When a drone is parked or driven about, each rotor's two blades fold inward over their arm. Something must keep them from flapping and chafing. Six per aircraft, 600 a year.

The arm is a round tube of 40 mm diameter; measure from its axis. The blades lie side by side above it, between 82 and 100 mm up. Placed 285 mm from the rotor's shaft, the pair reaches 70 mm to one side and about 76 mm to the other. At 320 mm it is about 140 mm wide in all. On every other arm the blades are mirrored, and one design must serve both.

The piece goes on from the side by hand, without tools. To free the blades it is slid along the tube past their tips, where 58 mm of bare tube remains, and then pulled off. Once open, the blades turn at the same height and reach 500 mm from the shaft, which leaves only 18 mm of bare tube clear of them. It must not mark carbon blades or the tube.

Soft contact and a snap fit both point to foam, and a single flat profile can be cut from 20 mm sheet. At that thickness it parks easily on the 58 mm of bare tube while the blades are folded. It must be pulled off before the motors start: the open blades leave only 18 mm clear, so a holder left on the tube reaches at least 2 mm into their circle and can be struck.

The blades lie in a window 142 by 40 mm, from 63 to 103 mm above the tube's axis. It is centred, so it suits both hands of blade. At 285 mm from the shaft the wider blade edge presses about 5 mm into the foam; further toward the tips the pair fits freely. The user slides the holder until it grips.

The bore is 39 mm, so it squeezes the 40 mm tube by half a millimetre a side. Its mouth opens sideways and is 31 mm wide, which the tube must force open, and it flares outward to guide the tube in. Four 6 mm notches are cut in the bore. How long the lips keep their grip is to be tested.

CAD program (build123d, mm):

```python
"""Blade holder. Snaps sideways onto the arm tube; both folded blades lie in its window.
Drawn lying flat: the tube's axis is Z, and Y is the height above it."""

import math
from build123d import *

CUT = Mode.SUBTRACT
TUBE_D = 40
HOLDER_NOTCHES, HOLDER_NOTCH_D = (75, 115, 245, 285), 6
HOLDER_T, HOLDER_WINDOW, HOLDER_WINDOW_Z, HOLDER_MOUTH = 20, (142, 40), 83, 31
HOLDER_OUTLINE = [(-86, 115), (-80, 45), (-36, -28), (44, -61), (68, -44), (56, -20), (56, 10), (76, 12), (86, 115)]


def polar(r, angle):
    return r * math.cos(math.radians(angle)), r * math.sin(math.radians(angle))


def circles(spots, d, mode=CUT):
    with Locations(*spots):
        Circle(d / 2, mode=mode)


def rounded(corners, radius):
    """A polygon with round corners."""
    turn = sum(a[0] * b[1] - a[1] * b[0] for a, b in zip(corners, corners[1:] + corners[:1]))
    with BuildSketch() as outline:
        Polygon(*(corners if turn > 0 else corners[::-1]), align=None)
        if radius:
            fillet(outline.vertices(), radius)
    return outline.sketch


lip = HOLDER_MOUTH / 2
with BuildPart() as part:
    with BuildSketch():
        add(rounded(HOLDER_OUTLINE, 10))
        with Locations((0, HOLDER_WINDOW_Z)):
            RectangleRounded(*HOLDER_WINDOW, 6, mode=CUT)
        Circle(TUBE_D / 2 - 0.5, mode=CUT)
        circles([polar(TUBE_D / 2, a) for a in HOLDER_NOTCHES], HOLDER_NOTCH_D)
        add(rounded([(0, -lip), (18, -lip), (60, -30), (80, 12), (18, lip), (0, lip)], 0), mode=CUT)
    extrude(amount=HOLDER_T)

result = part.part
```
